Under a vacuum pump, cooling water crosses an open gap between a connection block and the pump's cooled column, once in each direction, so 200 pumps a year need 400 of these links. Each link fits two facing 10 mm bores whose bottoms are 96 mm apart; the bore in the block is 8 mm deep and the one in the column 10.5 mm, and a 5 mm passage continues behind each. Both bores' mouths are countersunk to 11.4 mm, to lead in a seal. The block is pushed on last, along the link's axis, and the joints must hold 2 bar and survive baking at 80 C.

Because the block is pushed on last, both ends must seal by sliding in. The link is a straight tube, 9.92 mm outside, with an O-ring near each end. The grooves are on the tube, since they are easier to turn there than inside a 10 mm bore.

A groove root of 7.7 mm leaves 1.15 mm for a 1.5 mm cord, a squeeze of 23%. The grooves begin 2.5 mm from the ends, so both rings sit well inside even the 8 mm bore.

The tube's bore is 5 mm, like the passages. That leaves 1.35 mm of wall under the grooves; a 7 mm bore would leave 0.35 mm.

Its length is 95.6 mm, which gives 0.4 mm of end play. Baking lengthens it by only 95.6 × 17e-6 × 60 = 0.1 mm. It is turned from 304 and passivated, as it carries water inside and stands in open air.

The part in OpenSCAD (millimetres):

```openscad
// Water tube.

$fn = 96;

PLAY = 0.2;   // gap at each end of the tube
SLIP = 0.08;  // the tube's clearance in its bores, on diameter
BLOCK_R = 169;
BLOCK_L = 28;
WATER_D = 5;
TUBE_D = 10;
TUBE_FROM = 67;
TUBE_SEAT = 8;
TUBE_L = BLOCK_R - BLOCK_L / 2 + TUBE_SEAT - TUBE_FROM - 2 * PLAY;
TUBE_GROOVES = [for (z = [2.5, TUBE_L - 4.5]) [7.7, z, z + 2]];
TUBE_CHAMFER = 0.5;


// Half section of a ring.
module ring(bore, d, low, high) {
    translate([bore / 2, low])
        square([(d - bore) / 2, high - low]);
}

module grooves(rows, open_to) {
    for (row = rows)
        ring(row[0], open_to, row[1], row[2]);
}

// Half section of the tube, chamfered at both outer ends.
module tube_half() {
    r = (TUBE_D - SLIP) / 2;
    polygon([
        [WATER_D / 2, 0],
        [r - TUBE_CHAMFER, 0],
        [r, TUBE_CHAMFER],
        [r, TUBE_L - TUBE_CHAMFER],
        [r - TUBE_CHAMFER, TUBE_L],
        [WATER_D / 2, TUBE_L]
    ]);
}

rotate_extrude()
    difference() {
        tube_half();
        grooves(TUBE_GROOVES, TUBE_D);
    }
```
